This is the left side member of a spraying drone's frame, 200 a year. Datum is its middle: x aft, y inboard, z up. Milled corners plug into its ends at x = ±235 with spigots 33.2 mm wide and 53.2 mm high, 50 mm long, held by epoxy and by M6 screws from below at 12 and 38 mm from each end. Each spigot is a channel open at the top, 22 mm wide with its floor at z = −17, which passes the leads and clears the fuse box's nuts.

On top, at z = 30, sit two load cells (M5 at x = −77, −62, 117 and 132, y = 9), a battery connector (M5 at x = ±24, y = 0) and a fuse box (M5 at x = −212 and −182, y = 0). The cells' leads enter at x = −45 and 100, y = 9, through 14 mm grommets; a fuse lead enters at x = −197, y = 6, through a 12 mm gland. A battery bay hangs on the outboard face, y = −20, from M5 screws at x = ±120 and ±144, z = ±20. The arms bend the member with up to 810 N m in the upright plane. It works wet, and leads run inside it.

Everything here is a straight line between two corners with bolt-on equipment, so a sawn length of standard box section does it: 6061-T6, 40 × 60 × 3 mm, 470 mm long, drilled and anodised. The hollow doubles as the cable duct. Water gets in through the cells' grommets, whose 10 mm bores are open round 3 mm leads, and without a drain the bonded spigots would dam it up to 10 mm deep. Two 5 mm holes through the lower wall, at x = ±170, y = 0, let it out 15 mm short of the spigots' tips; they leave a modulus of about 8,500 mm³ there, or 95 MPa.

The full section has a modulus of 9,130 mm³, which gives 89 MPa at 810 N m. The worst place is a 14 mm lead hole in the top wall. There the modulus drops to about 7,300 mm³ and the stress rises to 110 MPa, less than half of the 240 MPa minimum yield strength of 6061-T6. That leaves no room for the local peak: at the hole's edge it is about three times the full section's 89 MPa, some 267 MPa, so a small spot there can yield at the highest load. The arms lift the ends, so that spot is pressed, not pulled, and the rest of the section holds it. The drain holes are worse placed, since the lower wall is pulled: their edges also reach some 267 MPa at the highest load, and repeated loads can start a crack there. Their edges are therefore rounded before anodising, and a drilled member must bear 810 N m as often as its service life brings it, in a bending test before the series is made.

A 3 mm wall is too thin for a sound M5 thread. The sixteen fixing points are therefore 7 mm holes for rivet nuts, countersunk so that the nuts sit flush under the equipment. The corner screws pass through 6.6 mm holes in the lower wall only, leaving the top clear.

The part in build123d (millimetres):

```python
"""Left beam."""

from functools import cache
from build123d import *

ARM_Z = 732
BEAM_W, BEAM_H, BEAM_WALL = 40, 60, 3
SIDE_X = 180
SIDE_END = 235
SPIGOT_SCREWS = (12, 38)
RIVET_NUT = {4: (6, 8.7, 4.5), 5: (7, 9.8, 5.5)}  # hole, length as set, thread
CELL_X = 171
CELL_Y = (-125, 180)
CELL_SCREWS = (48, 63)
CELL_LEAD = 80
CELL_HOLE = 14
BAY_SCREWS = ((-144, -120, 120, 144), (712, 752))
PLUG_SCREWS = (-24, 24)
FUSE_Y = -197
FUSE_SCREWS = (-15, 15)
BRANCH_X = 174
BRANCH_HOLE = 12
DRAIN_X = 170  # just short of the spigots, which dam the water
DRAIN_D = 5
LEAD_IN = 0.4
CLEAR = {3: 3.4, 4: 4.5, 5: 5.5, 6: 6.6, 8: 8.5}
Y = Vector(0, 1, 0)
Z = Vector(0, 0, 1)
BOTH = (1, -1)


def block(x, y, z, mode=Mode.ADD):
    """A box between two values on each axis."""
    with Locations((sum(x) / 2, sum(y) / 2, sum(z) / 2)):
        Box(abs(x[1] - x[0]), abs(y[1] - y[0]), abs(z[1] - z[0]), mode=mode)


def rod(at, along, d, length, mode=Mode.ADD):
    with Locations(Plane(at, z_dir=along)):
        Cylinder(d / 2, length, align=(Align.CENTER, Align.CENTER, Align.MIN), mode=mode)


def hole(at, along, d, depth):
    rod(at, along, d, depth, Mode.SUBTRACT)


def lead_in(at, along, d):
    with Locations(Plane(at, z_dir=along)):
        Cone(d / 2 + LEAD_IN, d / 2 - LEAD_IN, 2 * LEAD_IN, align=(Align.CENTER, Align.CENTER, Align.MIN), mode=Mode.SUBTRACT)


def box_beam(half_length):
    """Box section along x, with the holes for the corners' screws underneath."""
    block((-half_length, half_length), (-BEAM_W / 2, BEAM_W / 2), (-BEAM_H / 2, BEAM_H / 2))
    block((-half_length, half_length), (BEAM_WALL - BEAM_W / 2, BEAM_W / 2 - BEAM_WALL), (BEAM_WALL - BEAM_H / 2, BEAM_H / 2 - BEAM_WALL), Mode.SUBTRACT)
    for side in BOTH:
        for d in SPIGOT_SCREWS:
            hole((side * (half_length - d), 0, -BEAM_H / 2), Z, CLEAR[6], BEAM_WALL)


CELL_WAYS = list(zip(CELL_Y, BOTH))  # each load cell's pad, and the way its bar runs from there
SIDE_TOP_SCREWS = [*[(CELL_X, y + way * d) for y, way in CELL_WAYS for d in CELL_SCREWS], *[(SIDE_X, y) for y in PLUG_SCREWS], *[(SIDE_X, FUSE_Y + y) for y in FUSE_SCREWS]]
LEFT_NUTS = [*[(5, (y, SIDE_X - x, BEAM_H / 2), Z) for x, y in SIDE_TOP_SCREWS], *[(5, (y, -BEAM_W / 2, z - ARM_Z), -Y) for y in BAY_SCREWS[0] for z in BAY_SCREWS[1]]]


def nut_holes(nuts):
    for d, at, outward in nuts:
        hole(at, -outward, RIVET_NUT[d][0], BEAM_WALL)
        lead_in(at, -outward, RIVET_NUT[d][0])


@cache
def make_left_beam():
    """x runs aft, -y outboard."""
    with BuildPart() as beam:
        box_beam(SIDE_END)
        nut_holes(LEFT_NUTS)
        for y, way in CELL_WAYS:
            hole((y + way * CELL_LEAD, SIDE_X - CELL_X, BEAM_H / 2), -Z, CELL_HOLE, BEAM_WALL)
        hole((FUSE_Y, SIDE_X - BRANCH_X, BEAM_H / 2), -Z, BRANCH_HOLE, BEAM_WALL)
        for side in BOTH:
            hole((side * DRAIN_X, 0, -BEAM_H / 2), Z, DRAIN_D, BEAM_WALL)  # drain, its edges rounded before anodising
    return beam.part


result = make_left_beam()
```
